- Links a robot's shoulder roll drive to the drive that twists the upper arm. 100 a year, two per robot.
- Datum: the roll axis, where the arm's centreline crosses it.
- Roll drive: flange face 37 mm behind the centreline, 56 mm across; pilot 25 mm, six M5 on a 47 mm circle, one 4 mm dowel. Its body, with a bumper, fills a radius of 44 mm round the axis.
- Twist drive: hangs below, 72 mm across, rear face 66 mm under the roll axis; spigot 55 mm, six M3 on a 64 mm circle, screwed from above. A lid inside the spigot's circle stands 16 mm high.
- The link swings from −10° to 130° round the roll drive.
- Loads: 47 N m from a stretched arm with 3 kg, 82 N m at the drives' peak, also square to the flange.
- Screw heads must not stand out behind.

The flanges stand at right angles with a drive in the corner, so the link is a cheek behind and a round foot below. I mill it in one piece from 7075-T6; a bolted corner would lose stiffness just where the whole arm hangs.

- Foot: 21 mm high. It ends 45 mm from the roll axis and passes the bumper with 1 mm.
- Foot bore: 55 mm, centring on the spigot and leaving the lid room.
- M3 screws: six scallops open into the bore and leave 3 mm under the heads, so the tall foot adds only that to the screws' length.
- Cheek: 9 mm, which is 4 mm of grip and 5 mm of sunk M5 head, flush behind.
- Strength: an arm held forward bends the cheek flat-wise. Just above the foot it is 61 mm wide, with a modulus of 61 × 81 / 6 = 824 mm³. At peak, 82,000 / 824 = 100 MPa, far below yield.

CAD program (CadQuery, mm):

```python
"""Shoulder stirrup. Its origin is on the arm's centreline at the twist drive's rear face, 66 mm under the roll axis; x points back and z up."""

import math
import cadquery as cq

SHOULDER_Z = 1430
UPPER_TWIST_Z = 1270
CLEAR = {3: 3.4, 5: 5.5}
SINK = {5: 9}
R17 = dict(d=72, back=3, back_pcd=64, spigot=55, long=94)  # with the long motor, at the upper-arm twist
R20 = dict(d=84, out=5, out_pcd=47, grip=4, pilot=25, dowel=4)
ROLL_Y = R17["d"] / 2 + 1  # output face of the shoulder roll drive

drop = SHOULDER_Z - UPPER_TWIST_Z - R17["long"]
foot_t = drop - 45
cheek_t = 9
cheek_r = R20["d"] / 2 + 1
wide = 48
fillet = 4.2


def necked(r, reach, y, fillet):
    """A disc that is joined to the line x = reach, between -y and y, by two tangents and two fillets."""
    x = reach - fillet
    a = math.atan2(y, x) + math.acos((r + fillet) / math.hypot(x, y))
    middle = (a + 3 * math.pi) / 2
    tx, ty = r * math.cos(a), r * math.sin(a)
    fx, fy = x - fillet * math.cos(a), y - fillet * math.sin(a)
    mx, my = x + fillet * math.cos(middle), y + fillet * math.sin(middle)
    return (
        cq.Workplane("XY")
        .moveTo(reach, -y)
        .threePointArc((mx, -my), (fx, -fy))
        .lineTo(tx, -ty)
        .threePointArc((-r, 0), (tx, ty))
        .lineTo(fx, fy)
        .threePointArc((mx, my), (reach, y))
        .close()
    )


# A round foot on z = 0, and beyond x = reach a round cheek about z = drop
foot = necked(R17["d"] / 2, ROLL_Y, wide / 2, fillet).extrude(foot_t)

touch = math.acos(cheek_r / math.hypot(wide / 2, drop)) - math.atan2(drop, wide / 2)
touch_y, touch_z = cheek_r * math.cos(touch), drop + cheek_r * math.sin(touch)
cheek = (
    cq.Workplane("YZ", origin=(ROLL_Y, 0, 0))
    .moveTo(-wide / 2, 0)
    .lineTo(wide / 2, 0)
    .lineTo(touch_y, touch_z)
    .threePointArc((0, drop + cheek_r), (-touch_y, touch_z))
    .close()
    .extrude(cheek_t)
)
part = foot.union(cheek)

# The twist drive's back: pilot bore H7 and six screws, whose heads lie in scallops
part = (
    part.copyWorkplane(cq.Workplane("XY", origin=(0, 0, foot_t)))
    .hole(R17["spigot"], foot_t)
    .polarArray(R17["back_pcd"] / 2, 30, 360, 6)
    .hole(CLEAR[R17["back"]], foot_t)
    .polarArray((R17["back_pcd"] - 15) / 2, 30, 360, 6)
    .hole(21, foot_t - R17["back"])
)

# The roll drive's flange: pilot bore H7, six screws, one dowel
outside = cq.Plane(origin=(ROLL_Y + cheek_t, 0, drop), xDir=(0, 0, 1), normal=(1, 0, 0))
part = (
    part.copyWorkplane(cq.Workplane(outside))
    .hole(R20["pilot"], cheek_t)
    .polarArray(R20["out_pcd"] / 2, 30, 360, 6)
    .cboreHole(CLEAR[R20["out"]], SINK[R20["out"]], cheek_t - R20["grip"], cheek_t)
    .pushPoints([(R20["out_pcd"] / 2, 0)])
    .hole(R20["dowel"] + 0.1, cheek_t)
)

# Lead-ins of both pilot bores
for d, at, way in (
    (R17["spigot"], (0, 0, 0), (0, 0, 1)),
    (R20["pilot"], (ROLL_Y, 0, drop), (1, 0, 0)),
):
    lead_in = cq.Solid.makeCone(d / 2 + 0.35, d / 2, 0.35, cq.Vector(*at), cq.Vector(*way))
    part = part.cut(cq.Workplane(obj=lead_in))

result = part
```
